- In a seven-wire print head, steel armatures are pulled against steel cores. This part keeps 0.1 mm between them, so that leftover magnetism can't hold an armature down.
- It lies on a flat face 27 mm across: an outer rim from 22.6 mm, and seven cores 3.2 mm across, evenly spaced at radius 7.6.
- The armatures rock on the rim at radius 12, where each is 6 mm wide, in line with its core.
- Measured from the first core, M2 screws pass at ±77.1° and a cable 2 mm thick at 180°, all at radius 9.8.
- Print wires and their springs fill the middle out to radius 4.25.
- It takes a blow per dot, up to one every 1.33 ms, with grease and coil heat.
- 30,000 a year.

The gap must be non-magnetic, even and tough under repeated blows. PET film of 0.1 mm has the thickness built in, so one flat blank serves all seven cores and the rim.

It is 27 mm across, like the face beneath. The 9.2 mm centre hole clears wires and springs by 0.35 mm.

A steel-rule die is cheap but wants 3 mm of film between cuts. A closed 3.2 mm hole round each screw would leave only 13.5 − 9.8 − 1.6 = 2.1 mm to the rim. The three passages are therefore slots, open at the edge. Towards the centre hole 3.6 mm of film remains.

The slots lie midway between neighbouring cores and stay 1.2 mm clear of them, so every core is fully covered. They also miss the places where the armatures rock.

The model, in CadQuery:

```python
"""Residual sheet."""

import math
import cadquery as cq

HEAD_R = 13.5
RESIDUAL = 0.1
WIRES = 7


def polar(r, angle):
    return r * math.cos(math.radians(angle)), r * math.sin(math.radians(angle))


CAP_SCREWS, COIL_LEAD = ([polar(9.8, 90 + 360 * k / WIRES) for k in pair] for pair in ((1.5, -1.5), (3.5,)))

sheet = cq.Workplane("XY").circle(HEAD_R).circle(4.6).extrude(RESIDUAL)

for x, y in CAP_SCREWS + COIL_LEAD:
    slot = (
        cq.Workplane("XY")
        .center(1.4 * x, 1.4 * y)
        .slot2D(2 * 0.4 * math.hypot(x, y) + 3.2, 3.2, math.degrees(math.atan2(y, x)))
        .extrude(RESIDUAL)
    )
    sheet = sheet.cut(slot)

result = sheet
```
